One short tool in a folding handle turns slotted screws. Its tip is 5.5 x 0.8 mm to ISO 2380. Please design the whole tool, from pivot to tip.

Coordinates start at the pivot, with the tool shut: x to the tip, y toward the lock.
- Pivot barrel 5.9 mm; width in the stack 2.5 mm.
- Lock: a sprung bar at x = 0, +y side. Its nose is 2.2 mm wide, 5.6 mm from the pivot, widening 4 degrees a side, and it lifts up to 2.5 mm. It should hold the tool shut until a nail lifts it, then lock and stop it at 180 degrees.
- Rest when shut: (18.8, 5).
- Taller tools on each side reach y = -7.8. A neighbour's nail grip is at x = 24.5.
- When folded, the plier nose takes everything below y = -3.7 at x = 38.

Load: 50 N at the tip, pushing it shut, and the twist of a hand on the handle. Outdoor use. 200,000 a year.

Everything here except the tip's taper is a flat outline, so the driver is blanked from 2.5 mm stainless 420. Its bore is reamed, it is hardened to 50 HRC, and only the tip is ground.

The tip is 5.5 mm wide and ground to 0.8 mm at the end. The two faces open at 7 degrees a side and reach full thickness after about 7 mm. A shallow taper keeps the tip from climbing out of the slot, and the thick shank behind it resists the twist. It ends at x = 38, with its lower edge at y = -1.55, about 2 mm clear of the folded pliers.

For the nail, a lug stands up to y = -9.3 at x = 15. That is 1.5 mm above the long tools and well apart from the neighbour's grip.

Round the pivot, a ramped hollow lets the bar hold the tool shut. A tapered notch on the opposite side takes the bar at 180 degrees, and a shoulder beside it is the stop.

The model, in FreeCAD:

```python
"""Wide driver."""

from math import radians, sin, tan
import FreeCAD as App
import Part
from FreeCAD import Vector

INNER_T = 2.5  # short tools in the middle
SPAN = 85  # from the handle's pivot on the pliers to the tool's pivot
BORE = 6
TABS = (61.2, 68.2)
TAB_Y = 5
BAR_Y = 5.6
BAR_TOP = 10.2
BAR_NOSE = 2.2
BAR_TAPER = 4
WEDGE_ROOM = 0.4
TANG_R, SPINE, TOOL_TOP = 7.2, -7.8, 4.2  # the tang's round is a cam, which rises to the spine at the notch
TANG_CENTRE = (0, SPINE + TANG_R)
SHOULDER_Y = -8.8  # the open stop, which meets the bar even when it is lifted
KICK_X = SPAN - TABS[1] + 2  # the shut tool's kick rests here, on a tab in the handle
LUG_NEAR = 15
LUG_Y = -9.3
INNER_BACK = -6.5
DRIVER_L, DRIVER_Y, DRIVER_ANGLE = 38, 1.2, 7
WIDE_TIP = (5.5, 0.8)


def rounded(corners):
    """An outline through corners (x, y), or (x, y, radius) where they are round."""
    points, arcs = [Vector(*c[:2]) for c in corners], []
    for k, corner in enumerate(corners):
        back, ahead = ((points[i % len(points)] - points[k]).normalize() for i in (k - 1, k + 1))
        half = back.getAngle(ahead) / 2
        steps = (back * (1 / tan(half)), (back + ahead) * ((1 - sin(half)) / sin(2 * half)), ahead * (1 / tan(half)))
        arcs.append([points[k] + step * sum(corner[2:]) for step in steps])
    edges, last = [], arcs[-1][2]
    for corner, (start, middle, end) in zip(corners, arcs):
        edges.append(Part.LineSegment(last, start).toShape())
        if corner[2:]:
            edges.append(Part.Arc(start, middle, end).toShape())
        last = end
    return Part.Wire(edges)


def plate(outline, thickness):
    """A plate with its middle on the XY plane."""
    face = Part.Face(outline)
    face.translate(Vector(0, 0, -thickness / 2))
    return face.extrude(Vector(0, 0, thickness))


def wedge():
    """The room of the lock bar's tapered nose."""
    half, slope = BAR_NOSE / 2, tan(radians(BAR_TAPER))
    low, high = half - WEDGE_ROOM * slope, half + (BAR_TOP - BAR_Y) * slope
    outline = rounded([(-low, BAR_Y - WEDGE_ROOM, 0.3), (low, BAR_Y - WEDGE_ROOM, 0.3), (high, BAR_TOP), (-high, BAR_TOP)])
    return plate(outline, 2 * INNER_T)


def tool_blank(blade):
    """The common tang and a blade. The lock bar presses the shut tool home by a 45 degree ramp, and wedges in the notch when it is open."""
    kick = [(KICK_X + 2.1, TOOL_TOP, 0.5), (KICK_X + 1.3, TAB_Y, 0.6), (KICK_X - 1.3, TAB_Y, 1), (KICK_X - 3, TOOL_TOP, 1), (8, TOOL_TOP, 3)]
    side, floor = BAR_NOSE / 2, BAR_Y - WEDGE_ROOM
    body = plate(rounded([(0, SHOULDER_Y), (4, SHOULDER_Y, 1), (7, INNER_BACK, 3), *blade, *kick, (2, 6.2)]), INNER_T)
    ramp = plate(
        rounded([(WEDGE_ROOM - side, floor), (WEDGE_ROOM + side, floor), (WEDGE_ROOM + side, BAR_Y + 2), (-side - 2, BAR_Y + 2)]),
        2 * INNER_T,
    )
    notch = wedge()
    notch.rotate(Vector(0, 0, 0), Vector(0, 0, 1), 180)
    tang = Part.makeCylinder(TANG_R, INNER_T, Vector(*TANG_CENTRE, -INNER_T / 2))
    bore = Part.makeCylinder(BORE / 2, 2 * INNER_T, Vector(0, 0, -INNER_T))
    return tang.fuse(body).cut(ramp).cut(notch).cut(bore)


def nail_lug(x):
    """A lip that a nail gets under, standing above the long tools' backs."""
    return [(x - 5.5, INNER_BACK, 2), (x - 3.8, LUG_Y, 1.5), (x, LUG_Y, 0.35), (x, LUG_Y + 0.8, 0.35), (x - 1.8, LUG_Y + 1.1, 0.8), (x - 1.8, -4.5, 1.5)]


def bevel(z, angle, width):
    """What the wheel takes off the upper side of the tip, rising from z at the angle."""
    top = z + width * tan(radians(angle))
    corners = [(DRIVER_L + 1, z), (DRIVER_L, z), (DRIVER_L - width, top), (DRIVER_L - width, top + 1), (DRIVER_L + 1, top + 1)]
    outline = Part.makePolygon([Vector(x, -20, height) for x, height in corners + corners[:1]])
    return Part.Face(outline).extrude(Vector(0, 40, 0))


def driver_blank(width, lug):
    low, high = DRIVER_Y - width / 2, DRIVER_Y + width / 2
    return tool_blank([*nail_lug(lug), (lug + 2, low, 3), (DRIVER_L, low), (DRIVER_L, high), (23, high, 3)])


def slotted_driver(width, tip, lug):
    waste = bevel(tip / 2, DRIVER_ANGLE, 10)
    return driver_blank(width, lug).cut(waste).cut(waste.mirror(Vector(0, 0, 0), Vector(0, 0, 1))).removeSplitter()


result = slotted_driver(*WIDE_TIP, LUG_NEAR)
Part.show(result)
```
